This arm joins a wafer robot's outer drive shaft to an elbow 370 mm away, in high vacuum at 120 °C. Datum: hub axis, z = 0 on the elbow side, z up toward the drive, x along the arm.

- A 120 mm disc seats at z = 40: locating rim 98 mm across and 2 deep, six M5 on a 109 circle at 35° from x toward y and every 60° on, a 3 mm dowel at x = 55.5. Four M4 shaft bolts on a 46.5 circle, at 30°, 150°, 210° and 330°, come through from below. The disc's holes for the shaft's two pins vent downward through 3 mm holes on the same circle, at 180° and 300°.
- The opposite arm's 120 mm ring fills z = 0 to 17.5, its 34.5 mm boss rises to 28.5, and that arm closes to 30° from ours.
- The elbow post's flange, 30 across and 10 high, enters from z = 0, with four M4 threads on a 20 circle, at 45° to x.
- Stop blocks sit at y = ±20, each on two M5 at x = 174 and 194, z = 18.
- An alignment fixture's 5 mm pin enters from z = 0 at x = 150, y = 0.

It carries up to 10.5 N m of bending and 9 N m of drive torque. Stiffness and low mass matter. 200 a year, no dies.

Stiffness for little mass, with no tooling, points to 6061-T6 milled from plate. The beam is 40 × 40 mm with a lattice of pockets 36 mm deep, all open toward the drive so that no gas is shut in. A 4 mm floor, 1.9 mm ribs and side walls of at least 2.2 mm remain. Even with all 10.5 N m on floor and walls alone, stress is about 6 MPa.

The ring starts at z = 18.5, 1 mm above the other arm's, and its 35.5 mm bore clears the boss by 0.5 mm. A groove 15 mm deep takes the disc's rim and lightens the ring; three 5 mm holes vent it. Below the ring the beam ends in a point with 30° flanks, which lets the other arm close. The M4 heads sink into seats 6 mm deep.

At the elbow a 6 mm web takes the post's screws. Beside the stop blocks, one pair of triangular pockets is only 17 mm deep, which leaves 2.5 mm of metal above the threads.

CAD program (CadQuery, mm):

```python
"""Right upper arm."""

from math import cos, radians, sin, sqrt, tan
import cadquery as cq

UPPER_ARM = 370
STOP_ANGLE = 15  # between an upper arm and the line of travel when the wings, which are the stop blocks, meet
RUNNING_GAP = 1
LEAD_IN = 0.5
DOWEL_GRIP = 0.02
VENT_D = 3
CLEAR = {2.5: 2.7, 3: 3.4, 4: 4.5, 5: 5.5}
HUB_D = 120
HUB_BORE = 35.5
SHAFT_CIRCLE, SHAFT_BOLT_D, SHAFT_BOLT_ANGLES = 46.5, 5, (30, 150, 210, 330)  # for the drive's ISO 4762 M4 bolts
SHAFT_DOWEL_ANGLE = 300
SHAFT_SLOT_ANGLE = 180
SHAFT_BOLT_SEAT_D = 8.5
SHAFT_BOLT_SEAT_DEPTH = 6
DISC_CIRCLE = 109
DISC_SCREW_ANGLES = range(35, 360, 60)
DISC_DOWEL_X, DISC_DOWEL_D = 55.5, 3
TONGUE_D = 98
GROOVE_BORE = 58
GROOVE_DEPTH = 15
DRAIN_D, DRAIN_CIRCLE, DRAIN_ANGLES = 5, 78, (60, 180, 300)  # open the ring's groove to the gap between the rings
BEAM_W, BEAM_H, LEFT_RING_H, ROOT_R = 40, 40, 17.5, 15
NOSE_X, NOSE_R, NOSE_BLEND_R = 58, 4.5, 20
BEAM_LATTICE, BEAM_FIRST, BEAM_CELLS = (43.5, 27, 5.5, 1.9, 17.8), 99.5, 6
BEAM_POCKET_DEPTH, FLOOR_R = 36, 1
BEAM_DIAMONDS = [BEAM_FIRST + k * BEAM_LATTICE[0] for k in range(BEAM_CELLS)]
BEAM_TRIANGLES = [x + BEAM_LATTICE[0] / 2 for x in BEAM_DIAMONDS]
WING_CELL, WING_CELL_DEPTH = BEAM_TRIANGLES[1], 17  # these triangles stop above the wings' screws
ELBOW_POCKET_D, ELBOW_WEB = 32, 6
FIXTURE_D, FIXTURE_DEPTH = 5, 6  # a hole in the z = 0 face, for the alignment fixture's pin; it breaks through the 4 mm floor into a pocket
RIGHT_FIXTURE = (150,)
WING_X = 184
WING_Z = 18
WING_SCREWS = (-10, 10)
WING_THREAD = 18
FLANGE_D, FLANGE_H, FLANGE_CIRCLE, FLANGE_ANGLES = 30, 10, 20, range(45, 360, 90)  # elbow post
RIGHT_RING_Z = LEFT_RING_H + RUNNING_GAP
ELBOW_POCKET_DEPTH = BEAM_H - FLANGE_H - ELBOW_WEB
TOP = cq.Workplane("XY", origin=(0, 0, BEAM_H))
RING_UNDERSIDE = cq.Workplane(cq.Plane((0, 0, RIGHT_RING_Z), (1, 0, 0), (0, 0, -1)))


def on_circle(d, angles, x=0):
    return [(x + d / 2 * cos(radians(a)), d / 2 * sin(radians(a))) for a in angles]


def rims(part, *wanted):
    """The round edges of each (diameter, height)."""
    circles = [e for e in part.edges("%CIRCLE").vals() if e.IsClosed()]
    return part.newObject(
        [e for e in circles for d, z in wanted if abs(2 * e.radius() - d) < 1e-3 and abs(e.Center().z - z) < 1e-3]
    )


def diamond(lattice):
    half = lattice[1] / sqrt(2)
    return [(half, 0), (0, half), (-half, 0), (0, -half)]


def triangle(lattice, side):
    """The pocket that the crossed ribs leave between two diamonds, on that side of the link."""
    pitch, square, _, rib, reach = lattice
    apex = (square / 2 + rib) / sin(radians(45)) - pitch / 2
    return [(0, side * apex), (reach - apex, side * reach), (apex - reach, side * reach)]


def pocket(corners, r, depth):
    return (
        cq.Workplane("XY", origin=(0, 0, BEAM_H))
        .polyline(corners).close()
        .extrude(-depth)
        .edges("|Z").fillet(r)
        .faces("<Z").edges().fillet(FLOOR_R)
    )


def ring_level():
    """An upper arm at the level of its own ring."""
    height = BEAM_H - RIGHT_RING_Z
    beam = (
        cq.Workplane("XY", origin=(0, 0, RIGHT_RING_Z))
        .center(UPPER_ARM / 2, 0)
        .slot2D(UPPER_ARM + BEAM_W, BEAM_W)
        .extrude(height)
    )
    return (
        cq.Workplane("XY", origin=(0, 0, RIGHT_RING_Z))
        .circle(HUB_D / 2)
        .extrude(height)
        .union(beam)
        .edges("|Z").filter(lambda e: 0 < e.Center().x < HUB_D / 2)
        .fillet(ROOT_R)
    )


def nose_level():
    """An upper arm at the level of the other's ring: pointed, so that the arms close to their stop."""
    shoulder = NOSE_X + BEAM_W / 2 / tan(radians(2 * STOP_ANGLE))
    return (
        cq.Workplane("XY")
        .moveTo(NOSE_X, 0)
        .lineTo(shoulder, -BEAM_W / 2)
        .lineTo(UPPER_ARM, -BEAM_W / 2)
        .threePointArc((UPPER_ARM + BEAM_W / 2, 0), (UPPER_ARM, BEAM_W / 2))
        .lineTo(shoulder, BEAM_W / 2)
        .close()
        .extrude(BEAM_H)
        .edges("|Z").filter(lambda e: abs(e.Center().x - shoulder) < 1e-3)
        .fillet(NOSE_BLEND_R)
        .edges("|Z").edges("<X")
        .fillet(NOSE_R)
    )


# ring, lattice beam, seat of the elbow post, threads for the wings and holes for the fixture
arm = nose_level().union(ring_level())
arm = arm.cut(cq.Workplane("XY", origin=(UPPER_ARM, 0, 0)).circle(FLANGE_D / 2).extrude(FLANGE_H))
arm = rims(arm, (FLANGE_D, 0)).chamfer(LEAD_IN)
arm = (
    arm.copyWorkplane(TOP)
    .pushPoints([(UPPER_ARM, 0)]).hole(ELBOW_POCKET_D, ELBOW_POCKET_DEPTH)
    .pushPoints(on_circle(FLANGE_CIRCLE, FLANGE_ANGLES, UPPER_ARM)).hole(CLEAR[4])
)

cell_r = BEAM_LATTICE[2]
for x in BEAM_DIAMONDS:
    arm = arm.cut(pocket(diamond(BEAM_LATTICE), cell_r, BEAM_POCKET_DEPTH).translate((x, 0, 0)))
for x in BEAM_TRIANGLES:
    depth = WING_CELL_DEPTH if x == WING_CELL else BEAM_POCKET_DEPTH
    for side in (1, -1):
        arm = arm.cut(pocket(triangle(BEAM_LATTICE, side), cell_r, depth).translate((x, 0, 0)))

for side in (1, -1):
    arm = arm.cut(
        cq.Workplane("XZ", origin=(WING_X, side * BEAM_W / 2, WING_Z))
        .pushPoints([(x, 0) for x in WING_SCREWS])
        .circle(5 / 2)
        .extrude(side * WING_THREAD)
    )
arm = arm.cut(
    cq.Workplane("XY").pushPoints([(x, 0) for x in RIGHT_FIXTURE]).circle(FIXTURE_D / 2).extrude(FIXTURE_DEPTH)
)

# hub
arm = (
    arm.copyWorkplane(TOP)
    .pushPoints([(0, 0)]).hole(HUB_BORE)
    .pushPoints([(0, 0)]).circle(TONGUE_D / 2).circle(GROOVE_BORE / 2).cutBlind(-GROOVE_DEPTH)
)
arm = rims(arm, (TONGUE_D, BEAM_H), (HUB_BORE, BEAM_H), (HUB_BORE, RIGHT_RING_Z)).chamfer(LEAD_IN)
arm = (
    arm.copyWorkplane(TOP)
    .pushPoints(on_circle(DISC_CIRCLE, DISC_SCREW_ANGLES)).hole(5)
    .pushPoints([(DISC_DOWEL_X, 0)]).hole(DISC_DOWEL_D - DOWEL_GRIP)
    .pushPoints(on_circle(DRAIN_CIRCLE, DRAIN_ANGLES)).hole(DRAIN_D)
    .pushPoints(on_circle(SHAFT_CIRCLE, (SHAFT_DOWEL_ANGLE, SHAFT_SLOT_ANGLE))).hole(VENT_D)
    .copyWorkplane(RING_UNDERSIDE)
    .pushPoints(on_circle(SHAFT_CIRCLE, SHAFT_BOLT_ANGLES))
    .cboreHole(SHAFT_BOLT_D, SHAFT_BOLT_SEAT_D, SHAFT_BOLT_SEAT_DEPTH)
)

result = arm
```
